A forklift's hydraulic pump has an SAE J744 B shaft (13 teeth, 16/32 pitch, 30°, 21.8 mm over the tips), and this fork drives it from a universal joint, with its pump-side end 62 mm from the joint's centre. Two bearing cups of 25.04 mm must sit tight across the fork, with clips on flat inner faces 22 ±0.015 mm from the centre, and at the 450 Nm peak each pushes with 9.8 kN, 23 mm out; the mating ears, 18.5 mm in tip radius and 34 mm out at right angles, need 15° of swing each way. The fork must stay put on the pump shaft against about 1 kN of axial push, its spline is greased through an M6 x 1 nipple against fretting, the joint side must be closed to that grease, and 6,000 a year are wanted.

At 15° the mating ear's corner reaches 18.5 cos 15° + 34 sin 15° = 26.7 mm, so the throat's floor lies at 30 mm and the throat widens behind the ears. That leaves room for a 25 mm sealing disc seated at 35.5 mm, and about 25 mm of spline between there and the cone at the hub's mouth. At peak the flanks see about 100 MPa, which 42CrMo4 carries.

The blank is forged lying flat. Its bore goes right through for the broach, and the disc closes it afterwards. A wide cone at the mouth leads the pump shaft in.

Two M6 ports face each other 49 mm from the centre. One takes the nipple and the other a set screw, which stands over a tooth of the pump shaft and locks the hub. The hub is 35 mm across, with a shallow round groove near its end.

The model, in CadQuery:

```python
"""Hub yoke."""

from math import acos, cos, degrees, pi, radians, sin, tan
import cadquery as cq

CUP_D = 25
CUP_TOP = 32
EAR_FACE = 22  # an ear's inner face, on which the clip bears
LEAD_D, LEAD_AT, LEAD_R = 25.8, 30.1, 1.5  # the level, rounded mouth of an ear's bore
THROAT_DRAFT = 7
THROAT_W = 38
EDGE_R = 2
STOCK = 1.5
FACING_D, FACING_REACH = 100, 16  # the sweep of the cutter that mills the ears' inner faces
HUB_D, HUB_STEP, HUB_END, HUB_CHAMFER, HUB_END_R = 35, 44, 62, 1, 1.5
HUB_EAR_R, HUB_FLARE, HUB_THROAT, HUB_CORNER = 16.5, 3.5, 30, 11
HUB_BAY = [(11, THROAT_W / 2, 8), (17, 21.5, 8)]  # (x, y, blend)
HUB_BELL = [(-20, 34), (5, 33, 60), (35.5, 36, 15), (HUB_STEP, HUB_D / 2 + 1, 4)]
HUB_GROOVE_AT, HUB_GROOVE_R, HUB_GROOVE_D = 56, 2.5, 33
HUB_NIPPLE_AT, HUB_NIPPLE_SEAT = 49, 17
PUMP_MODULE = 25.4 / 16
PUMP_TEETH = 13
PUMP_ANGLE = 30
PUMP_BORE = 19.2
PUMP_MAJOR = 22.8
PUMP_BACKLASH, PUMP_LEAD_D, PUMP_LEAD_ANGLE = 0.06, 26, 120
DISC_D = 25
DISC_FLOOR = 35.5
NIPPLE_M = 6
SPOT_D = 10


def rounded(plane, corners):
    """A closed outline. Corners are (x, y); a third size rounds the corner."""
    path = cq.Workplane(plane).moveTo(*corners[0][:2])
    for before, corner, after in zip(corners, corners[1:], corners[2:]):
        if len(corner) == 2:
            path = path.lineTo(*corner)
            continue
        point = cq.Vector(*corner[:2])
        back = (cq.Vector(*before[:2]) - point).normalized()
        ahead = (cq.Vector(*after[:2]) - point).normalized()
        setback = corner[2] / tan(back.getAngle(ahead) / 2)
        start, end = point + back * setback, point + ahead * setback
        path = path.lineTo(start.x, start.y).tangentArcPoint((end.x, end.y), relative=False)
    return path.lineTo(*corners[-1][:2]).close()


def turned(corners, plane="XZ"):
    """A solid of revolution about the plane's x axis. Corners are (x, radius); a third size rounds the corner."""
    return rounded(plane, corners).revolve(360, (0, 0, 0), (1, 0, 0))


def spline_section(module, teeth, angle, minor, major, wider):
    """An involute spline with tooth 0 on the plane's x axis; its teeth are so much wider than half the pitch."""
    base = module * teeth * cos(radians(angle)) / 2

    def half(r):
        roll = acos(min(base / r, 1))
        return (pi / 2 + wider / module) / teeth + tan(radians(angle)) - radians(angle) - tan(roll) + roll

    def polar(r, turn):
        return r * cos(turn), r * sin(turn)

    low, mid, high = minor / 2, (minor + major) / 4, major / 2
    pitch = 2 * pi / teeth
    section = cq.Workplane("YZ").moveTo(*polar(low, -half(low)))
    for k in range(teeth):
        middle = k * pitch
        section = (
            section
            .threePointArc(polar(mid, middle - half(mid)), polar(high, middle - half(high)))
            .threePointArc(polar(high, middle), polar(high, middle + half(high)))
            .threePointArc(polar(mid, middle + half(mid)), polar(low, middle + half(low)))
            .threePointArc(polar(low, middle + pitch / 2), polar(low, middle + pitch - half(low)))
        )
    return section.close()


def pump_spline(length):
    """A tooth of the pump's shaft lies under the set screw."""
    section = spline_section(PUMP_MODULE, PUMP_TEETH, PUMP_ANGLE, PUMP_BORE, PUMP_MAJOR, PUMP_BACKLASH)
    return section.extrude(length).rotate((0, 0, 0), (1, 0, 0), -90)


def ear_outline(radius, flare, length):
    """An ear seen along its bore: a round tip, and sides that spread toward the body."""
    s, c = sin(radians(flare)), cos(radians(flare))
    x, z = length * c - radius * s, length * s + radius * c
    return (
        cq.Workplane("XZ", origin=(0, 2 * CUP_TOP, 0))
        .moveTo(x, z)
        .lineTo(-radius * s, radius * c)
        .threePointArc((-radius, 0), (-radius * s, -radius * c))
        .lineTo(x, -z)
        .close()
    )


def creases(part, least=20):
    """The edges at which two faces meet at an angle."""
    found = []
    for edge in part.Edges():
        middle = edge.positionAt(0.5)
        normals = [face.normalAt(middle) for face in edge.ancestors(part, "Face").Faces()]
        if len(normals) == 2 and degrees(normals[0].getAngle(normals[1])) > least:
            found.append(edge)
    return found


def forged_fork(bell, end, ear_r, flare, throat, corner, bay=()):
    """A fork with its stem, forged lying flat and parted on XY; a bay widens its throat behind the ears."""
    stem_r, length = bell[-1][1], end + 2 * STOCK
    side = [(-CUP_TOP, THROAT_W / 2), *bay]
    side += [(throat, side[-1][1], corner)]
    other_side = [(x, -y, *blend) for x, y, *blend in reversed(side)]
    gap = rounded("XY", side + other_side).extrude(CUP_TOP, taper=-THROAT_DRAFT)
    fork = (
        turned([(bell[0][0], 0), *bell, (length + STOCK, stem_r), (length + STOCK, 0)])
        .intersect(ear_outline(ear_r, flare, 1.5 * length).extrude(4 * CUP_TOP))
        .cut(gap.mirror("XY", union=True))
    )
    return fork.newObject(creases(fork.val())).fillet(EDGE_R)


def ear_cuts():
    """What is cut from the fork for its bearings: both cup bores in line, their mouths, and the inner faces for the clips."""
    mouth = turned([(LEAD_AT, 0), (LEAD_AT, LEAD_D / 2, LEAD_R), (2 * CUP_TOP, LEAD_D / 2), (2 * CUP_TOP, 0)], "YZ")
    facing = cq.Plane(origin=(FACING_REACH - FACING_D / 2, 0, 0), xDir=(-1, 0, 0), normal=(0, 1, 0))
    return (
        cq.Workplane("XZ")
        .cylinder(3 * CUP_TOP, CUP_D / 2)
        .union(mouth)
        .union(mouth.mirror("XZ"))
        .union(cq.Workplane(facing).cylinder(2 * EAR_FACE, FACING_D / 2))
    )


def nipple_port(at, seat):
    """A spot face at z = seat, and a tapped hole from it into the bore."""
    spot = cq.Workplane("XY", origin=(at, 0, seat)).circle(SPOT_D / 2).extrude(CUP_TOP - seat)
    return cq.Workplane("XY", origin=(at, 0, 0)).circle(NIPPLE_M / 2).extrude(seat).union(spot)


r = HUB_D / 2
lead_depth = PUMP_LEAD_D / 2 / tan(radians(PUMP_LEAD_ANGLE / 2))

# the hub's outside, its end face and the lead into the spline
turning = turned([(HUB_STEP, HUB_D), (HUB_STEP, r + HUB_CHAMFER), (HUB_STEP + HUB_CHAMFER, r), (HUB_END, r, HUB_END_R),
                  (HUB_END, PUMP_LEAD_D / 2), (HUB_END - lead_depth, 0), (2 * HUB_END, 0), (2 * HUB_END, HUB_D)])
groove = (
    cq.Workplane("XY")
    .moveTo(HUB_GROOVE_AT, HUB_GROOVE_D / 2 + HUB_GROOVE_R)
    .circle(HUB_GROOVE_R)
    .revolve(360, (0, 0, 0), (1, 0, 0))
)
port = nipple_port(HUB_NIPPLE_AT, HUB_NIPPLE_SEAT)

yoke = (
    forged_fork(HUB_BELL, HUB_END, HUB_EAR_R, HUB_FLARE, HUB_THROAT, HUB_CORNER, HUB_BAY)
    .cut(turning)
    .cut(groove)
    .cut(cq.Workplane("YZ").circle(DISC_D / 2).extrude(DISC_FLOOR))
    .cut(pump_spline(HUB_END))
    .cut(port)
    .cut(port.mirror("XY"))
    .cut(ear_cuts())
)

result = yoke
```
